A ring on the nose of a tool spindle is to throw coolant and chips away from the gap to the fixed cap behind it. It turns with the spindle at 6,000 rpm, in constant spray, and is wiped at every tool change.

Take the spindle's face as datum. The nose is 54 mm in diameter for 4.2 mm behind the face. A tool flange, 50 mm across, seats on the face and must pass freely. The fixed cap's front, 71 mm across, lies 0.4 mm behind the face. Its bore is 60.8 mm, with a floor 4.7 mm behind the face.

The ring also carries the operator's alignment mark, 46.5° anticlockwise from the key's end of a camshaft in the spindle, seen from the tool. It has to come off for seal changes.

Spray and wiping call for a stainless steel that can be hardened: 420, turned from hollow bar, with the seat ground and the outside polished.

A press fit needs no screws in the little room round the tool. The bore is 0.04 mm under the 54 mm nose, which stresses the ring by about 0.04 / 54 x 210,000 = 155 MPa, and the ring can still be pushed off. A lip in front lies on the spindle's face and sets the depth. Its 50.6 mm bore leaves 0.3 mm round the tool flange.

The disc is 73 mm across, so it covers the cap's 71 mm front by 1 mm all round, and its rim throws drops off at 23 m/s. Behind it a 60 mm hub runs inside the cap with a 0.4 mm gap. The mark is a drilled dot, 4.5 mm wide. Its floor lies 0.8 mm behind the ring's foremost edge, but the front slopes back 0.6 mm from bore to rim, so the dot is about 0.5 mm deep at its centre.

The model, in CadQuery:

```python
"""Nose ring. The spindle's face lies at z = NOSE, with the tool toward -z and the key's end of the camshaft toward +x."""

from math import cos, radians, sin
import cadquery as cq

DOT_D = 4.5
DOT_DEEP = 0.8
RING_DOT_R = 30.5
DOT_ANGLE = 46.5
NOSE = -59
RING_D = 73
RING_FRONT = -61.5
RING_BORE = 50.6
RING_HUB = (60, -54.8)
RING_SEAT = 54
RING_PRESS = 0.04
RING_CHAMFER = 0.3

RING_OUT = [
    (RING_BORE / 2, RING_FRONT),
    (RING_D / 2, RING_FRONT + 0.6),
    (RING_D / 2, NOSE - RING_CHAMFER),
    (RING_D / 2 - RING_CHAMFER, NOSE),
    (RING_HUB[0] / 2, NOSE),
    (RING_HUB[0] / 2, RING_HUB[1] - RING_CHAMFER),
    (RING_HUB[0] / 2 - RING_CHAMFER, RING_HUB[1]),
]
RING_IN = [
    ((RING_SEAT - RING_PRESS) / 2, RING_HUB[1]),
    ((RING_SEAT - RING_PRESS) / 2, NOSE),
    (RING_BORE / 2, NOSE),
]
RING_DOT = (RING_DOT_R * cos(radians(DOT_ANGLE)), -RING_DOT_R * sin(radians(DOT_ANGLE)))

dot = (
    cq.Workplane("XY", origin=(0, 0, RING_FRONT))
    .center(*RING_DOT)
    .circle(DOT_D / 2)
    .extrude(DOT_DEEP)
)

ring = (
    cq.Workplane("XZ")
    .polyline(RING_OUT + RING_IN)
    .close()
    .revolve(360, (0, 0, 0), (0, 1, 0))
    .cut(dot)
)

result = ring
```
